Two of these carry a slow shaft of 89.92 mm diameter in a worm gear case, split along the shaft's axis and bored 110 mm. Distances count from the worm wheel's mid-plane. The wheel's hub ends at 60 mm and should have about 0.3 mm of end play at each side, and the case's boss ends at 160 mm. The worse bush carries 38 kN at up to 10 rpm, and the wheel pushes endways with 0.9 kN. Grease comes down from the top at 118 mm. At 95 mm a 10 mm dowel stands 6 mm up out of the lower half. A wiper seal, 90 x 100 x 7 mm, has to keep dust out at the outer end. The yearly number is 12.

The load is high but the shaft turns slowly, which suits phosphor bronze and grease. The bush is turned to 110 mm outside and 90 mm bore. It runs from 60.3 to 159 mm, so its inner face is also the thrust face for the wheel's hub, with the 0.3 mm of play.

A recess of 100 mm diameter, 7 mm deep, takes the wiper at the outer end. That leaves 91.7 mm of bore, less a 6 mm grease groove: 38,000 / (90 × 85.7) = 4.9 MPa.

The groove is 2 mm deep and lies under the 8.5 mm grease hole. A 10.2 mm hole below drops over the dowel, which keeps the bush from turning and takes the end thrust. Because the case is split, the bush can be laid in with the shaft.

The part in FreeCAD (millimetres):

```python
"""Case bush."""

import FreeCAD as App
import Part
from FreeCAD import Vector

GREASE_W, GREASE_H = 6, 2  # a groove round the bore of each bush
SHAFT_D = 90
BOSS_L = 320
CASE_BORE = 110
CAP_Z = 118
DOWEL_D = 10
DOWEL_Z = 95
HUB_PLAY = 0.3
WIPER_D = 100
WIPER_T = 7
WHEEL_HUB_L = 120


def grease_groove(bore, z):
    return Part.makeCylinder(bore / 2 + GREASE_H, GREASE_W, Vector(0, 0, z - GREASE_W / 2))


BUSH_START = WHEEL_HUB_L / 2 + HUB_PLAY
BUSH_END = BOSS_L / 2 - 1
BUSH_L = BUSH_END - BUSH_START

bush = Part.makeCylinder(CASE_BORE / 2, BUSH_L, Vector(0, 0, BUSH_START))
rims = [e for e in bush.Edges if isinstance(e.Curve, Part.Circle)]
bush = bush.makeChamfer(1, rims)
bush = bush.cut(Part.makeCylinder(SHAFT_D / 2, BUSH_L, Vector(0, 0, BUSH_START)))
bush = bush.cut(grease_groove(SHAFT_D, CAP_Z))
bush = bush.cut(Part.makeCylinder(WIPER_D / 2, WIPER_T, Vector(0, 0, BUSH_END - WIPER_T)))

for side, z, d in ((1, CAP_Z, 8.5), (-1, DOWEL_Z, DOWEL_D + 0.2)):
    bush = bush.cut(Part.makeCylinder(d / 2, CASE_BORE, Vector(0, 0, z), Vector(0, side, 0)))

result = bush
Part.show(result)
```
